At the root of a robot's wrist fork, a Ø47 hole lets a screwdriver reach the screws inside the forearm. It must be closed again, airtight.

Datum: the flat face round the hole, on the hole's centre.

- The face lies in a milled pocket, 67 × 56 mm with 8 mm corners.
- Four M4 threads, 7.5 mm deep, at (±27, ±17).
- A gasket takes 0.8 mm when squeezed.
- The bent wrist sweeps past 9 mm from the face. Fasteners must also stay clear of it.
- Pressure inside is up to 0.15 bar; outside are paint mist and thinner.

One per robot, 400 a year.

Pressure on the hole is only 15 kPa × 0.0017 m² = 26 N, so a flat plate will do. The wrist's sweep limits its height.

I laser-cut it from 3 mm 5052 sheet, deburr it and paint it. It measures 66 × 55 mm with 8 mm corners, which leaves 0.5 mm all round in the pocket.

Four 4.5 mm holes take M4 button-head screws. Gasket, plate and heads add up to 0.8 + 3 + 2.2 = 6 mm, so 3 mm is left to the wrist. Ordinary M4 cap heads, 4 mm high, would leave about 1 mm.

There are no bends and no threads. The gasket does the sealing, and its band round the hole carries the screws.

The part in FreeCAD (millimetres):

```python
"""Access plate. z = 0 is its underside, which lies on the squeezed gasket, 0.8 mm above the face round the hole; z points to the wrist."""

import FreeCAD as App
import Part
from FreeCAD import Vector


def corners(x, y):
    return [(x, y), (-x, y), (-x, -y), (x, -y)]


CLEAR = {3: 3.4, 4: 4.5, 5: 5.5, 6: 6.6}
ACCESS_SCREWS = corners(27, 17)
ACCESS_PLATE = (66, 55, 8)
ACCESS_SHEET = 3


def plate(shape, thickness, *bores):
    """A flat piece. bores: (diameter, spots)."""
    piece = shape.extrude(Vector(0, 0, thickness))
    for d, spots in bores:
        piece = piece.cut([Part.makeCylinder(d / 2, thickness + 2, Vector(x, y, -1)) for x, y in spots])
    return piece


def rounded(width, height, corner):
    box = Part.makeBox(width, height, 1, Vector(-width / 2, -height / 2, 0))
    upright = [e for e in box.Edges if abs(e.CenterOfMass.z - 0.5) < 1e-6]
    box = box.makeFillet(corner, upright)
    return [f for f in box.Faces if abs(f.CenterOfMass.z) < 1e-6][0]


result = plate(rounded(*ACCESS_PLATE), ACCESS_SHEET, (CLEAR[4], ACCESS_SCREWS))
Part.show(result)
```
